Behind the cable entry, the floor of a cabinet's control bay is closed by strips laid side by side at a pitch of 108 mm, each screwed down from inside. A strip bridges a window 670 mm wide and rests on the ledge at either end, with 5.5 mm tapping screws at x ±345 from its middle; frame rails rise 712 mm apart beyond its ends, and the neighbouring floor plates follow along both long edges, the seams being filled with soft sealant. Nothing stands on it in service, but dust and hose water under the cabinet must stay out (IP55), and 200 are needed a year.

Stiffness over the window matters more here than strength. A flat strip of 1.5 mm sheet would sag under its own weight by 5 x 0.0124 N/mm x 670⁴ / (384 x 210,000 x 30) = 5 mm, and open the seams. I therefore fold a 15 mm lip along both long edges, which makes it some 80 times stiffer.

The lips point up, because they run the full length and would strike the ledge if they pointed down. Standing against the next plate's lip, they also make the seam deeper than the bare sheet, so the sealant has more to hold on to.

The strip is 708 x 107.5 mm. That leaves 2 mm to the rail at each end, a lap of 19 mm on the ledge, and a seam of 0.5 mm. Its two 6.5 mm holes give the screws 1 mm of play. It is laser-cut from galvanised steel and folded.

CAD program (build123d, mm):

```python
"""Floor strip."""

import math
from build123d import *

BAY_W = 800
BAY_D = 600
SHEET = 1.5  # frame sections and panels
POST_W = 44
POST_D = 55
OPENING_W = BAY_W - 2 * POST_W
CLEAR = 6.5
FLOOR_W, FLOOR_D, FLOOR_LIP = OPENING_W - 4, BAY_D - 2 * POST_D - 4, 15
GLAND_PLATE_D, FLOOR_STRIPS, FLOOR_SEAM = FLOOR_D / 3, 3, 0.5
FLOOR_PITCH = (FLOOR_D - GLAND_PLATE_D) / FLOOR_STRIPS
FLOOR_SCREW_X = 345
CUT = Mode.SUBTRACT


def level(z):
    """Sketch plane in x and y; it extrudes upward."""
    return Plane.XY.offset(z)


def flank(x):
    """Sketch plane in y and z; it extrudes to the right."""
    return Plane.YZ.offset(x)


def span(size, middle=0):
    return middle - size / 2, middle + size / 2


def grid(us, vs):
    return [(u, v) for u in us for v in vs]


def rounds(plane, points, d, depth, mode=Mode.ADD):
    with BuildSketch(plane) as circles:
        with Locations(*points):
            Circle(d / 2)
    extrude(circles.sketch, depth, dir=plane.z_dir, mode=mode)


def holes(plane, points, d, depth):
    rounds(plane, points, d, depth, CUT)


def folded(plane, points, t, length, r=None):
    """Sheet along a middle line, bent at inside radius r (one thickness if left out), half its length to each side of the plane."""
    with BuildSketch(plane.offset(-length / 2)) as section:
        with BuildLine():
            FilletPolyline(*points, radius=(r or t) + t / 2)
        trace(line_width=t)
    extrude(section.sketch, length, dir=plane.z_dir)


def channel(width, back, tip, t):
    """Middle line of a U of that outside width, from the outside of its back to the tips of its legs."""
    u, v = (width - t) / 2, back + math.copysign(t / 2, tip - back)
    return [(-u, tip), (-u, v), (u, v), (u, tip)]


FLOOR_SCREWS = grid(span(2 * FLOOR_SCREW_X), [0])


def floor_plate(depth):
    """With a lip along both long edges."""
    folded(flank(0), channel(depth, 0, FLOOR_LIP, SHEET), SHEET, FLOOR_W)
    holes(level(0), FLOOR_SCREWS, CLEAR, SHEET)


with BuildPart() as floor:
    floor_plate(FLOOR_PITCH - FLOOR_SEAM)

result = floor.part
```
